A thin blade carries 200 mm wafers on the end of a robot arm. This part holds the blade's root down on its holder. Distances are from the wrist axis along the blade.

- Blade: aluminium, 31.8 mm wide and 2.5 mm thick, from 18 to 215 mm.
- Holder below it: aluminium, 4 mm thick, ending at 46 mm, with M3 threads at 24 and 40 mm, 10 mm either side of the centre line.
- Suction passes from holder to blade through a 2.5 mm hole at 36 mm on the centre line. There is no gasket, so the faces must stay pressed together round it.
- Load: a 0.06 kg wafer centred at 192 mm, its near edge at 92 mm.
- Parts overhead leave 6 mm above the blade.
- Wafers arrive at up to 250 °C and warm the blade.
- Yearly need: 24.

The blade is too thin to take the screw heads itself: an M3 countersink is 1.86 mm deep and would leave 0.64 mm under the head. A separate plate, 3.5 mm thick, leaves 1.64 mm and spreads the force over the whole root.

It measures 28 × 31.8 mm, the full width of the blade, and ends flush with the holder at 46 mm. That is 46 mm short of the wafer's edge. Four countersunk holes match the holder's threads and stand round the suction hole, so the screws press the joint together where it must be tight.

Wafer and free blade give 0.06 × 9.81 × 0.146 + 0.036 × 9.81 × 0.085 = 0.12 N m at the holder's edge. The rear screws, 22 mm behind it, hold this with about 5 N.

The clamp is milled from 6061-T6, tumbled and black anodised. Being aluminium, it grows with blade and holder as they warm. Its corners are rounded to 2 mm.

The model, in FreeCAD:

```python
"""Blade clamp."""

import FreeCAD as App
import Part
from FreeCAD import Vector

HEADS = {3: (6.72, 1.86)}
CLEARANCE = {3: 3.4}
BLADE_W = 31.8
BLADE_T = 2.5
BLADE_ROOT = 18
BLADE_CLAMP_T = 3.5
HOLDER_T = 4


def grid(dx, dy, x=0, y=0):
    return [(x + i * dx / 2, y + j * dy / 2) for i in (-1, 1) for j in (-1, 1)]


def block(x0, x1, y0, y1, z0, z1, r):
    """A rectangular boss along z, with corner radius r."""
    box = Part.makeBox(x1 - x0, y1 - y0, z1 - z0, Vector(x0, y0, z0))
    return box.makeFillet(r, [e for e in box.Edges if e.BoundBox.ZLength > (z1 - z0) / 2])


def clear(shape, d, length, places):
    """Clearance holes for the screws, countersunk."""
    across, high = HEADS[d]
    for p in places:
        shape = shape.cut(Part.makeCylinder(CLEARANCE[d] / 2, length, p - Vector(0, 0, length)))
        shape = shape.cut(Part.makeCone(d / 2, across / 2, high, p - Vector(0, 0, high)))
    return shape


BLADE_SCREWS = [Vector(x, y, HOLDER_T + BLADE_T + BLADE_CLAMP_T) for x, y in grid(16, 20, BLADE_ROOT + 14)]


def make_blade_clamp():
    clamp = block(BLADE_ROOT, BLADE_ROOT + 28, -BLADE_W / 2, BLADE_W / 2,
                  HOLDER_T + BLADE_T, HOLDER_T + BLADE_T + BLADE_CLAMP_T, r=2)
    return clear(clamp, 3, 10, BLADE_SCREWS)


result = make_blade_clamp()
Part.show(result)
```
